Needed: a carrier for an upright 600 W motor in a robot's base, which also lets its belt be tensioned. 400 a year.

Put zero on the motor's axis; the turret's axis is at x -55. The motor hangs below by its face, with a Ø50 pilot 2 mm high and four 5.5 mm holes on Ø70 at 45°. It weighs 1.8 kg and gives 1.9 Nm at a belt radius of 22 mm. Its pulley starts 11.5 mm above the motor's face.

Above, four M5 standoffs end 5 mm over the motor's face, at (-27, ±46) and (-55, ±46). The belt needs about 1 mm of adjustment each way. A 9 mm bundle of wires hangs along the turret's axis and twists by ±170°.

Motor and carrier are lowered with the turret through a round Ø166 opening, while the turret's axis is held 20 mm off its centre, away from the motor. The room is dry and closed.

The belt pulls with 1.9 / 0.022 = 86 N plus its pretension, so a flat plate will do. It is laser cut from 5 mm S235, which fills the space between motor and standoffs exactly and gives the motor's M5 screws a full diameter of thread. Zinc plating keeps rust off.

Four slots with 2.5 mm of travel move the motor 1.25 mm each way. Four M5 screws at 4.5 kN hold 2.7 kN by friction, so the plate does not creep under the belt.

A 34 mm notch surrounds the turret's axis. It keeps the edge well away from the twisting wires, and it is open at the side, so the plate comes out without unthreading them.

The two corners beyond the motor are cut off. With the 20 mm offset they pass about 79 mm from the opening's centre, inside its 83 mm radius. Square corners would stand at 90 mm and jam.

The model, in CadQuery:

```python
"""Base motor plate."""

import cadquery as cq

CLEAR = {2.5: 2.9, 3: 3.4, 4: 4.5, 5: 5.5, 6: 6.6, 8: 9}


def paired(points):
    return [(u, way * v) for u, v in points for way in (1, -1)]


outline = [(-72, -53), (8, -53), (38, -30), (38, 30), (8, 53), (-72, 53)]
thick = 5
pilot = 50
pcd, count, d, start = 70, 4, 5, 45  # the motor's screw circle
centres = 55
MOTOR_1_POSTS = paired([(-28, 46), (0, 46)])
slots = [(-x - centres, y) for x, y in MOTOR_1_POSTS]
screw = 5
window = (-centres, 34)
TENSION_SLOT = 2.5

result = (
    cq.Workplane("XY")
    .polyline(outline)
    .close()
    .extrude(thick)
    .edges("|Z")
    .fillet(5)
    .faces(">Z")
    .workplane(origin=(0, 0, 0))
    .circle(pilot / 2 + 0.15)
    .cutThruAll()
    .pushPoints(slots)
    .slot2D(TENSION_SLOT + CLEAR[screw], CLEAR[screw])
    .cutThruAll()
    .pushPoints([(window[0] - 5, 0)])
    .slot2D(10 + window[1], window[1])
    .cutThruAll()
    .polarArray(pcd / 2, start, 360, count)
    .circle(d / 2)
    .cutThruAll()
)
```
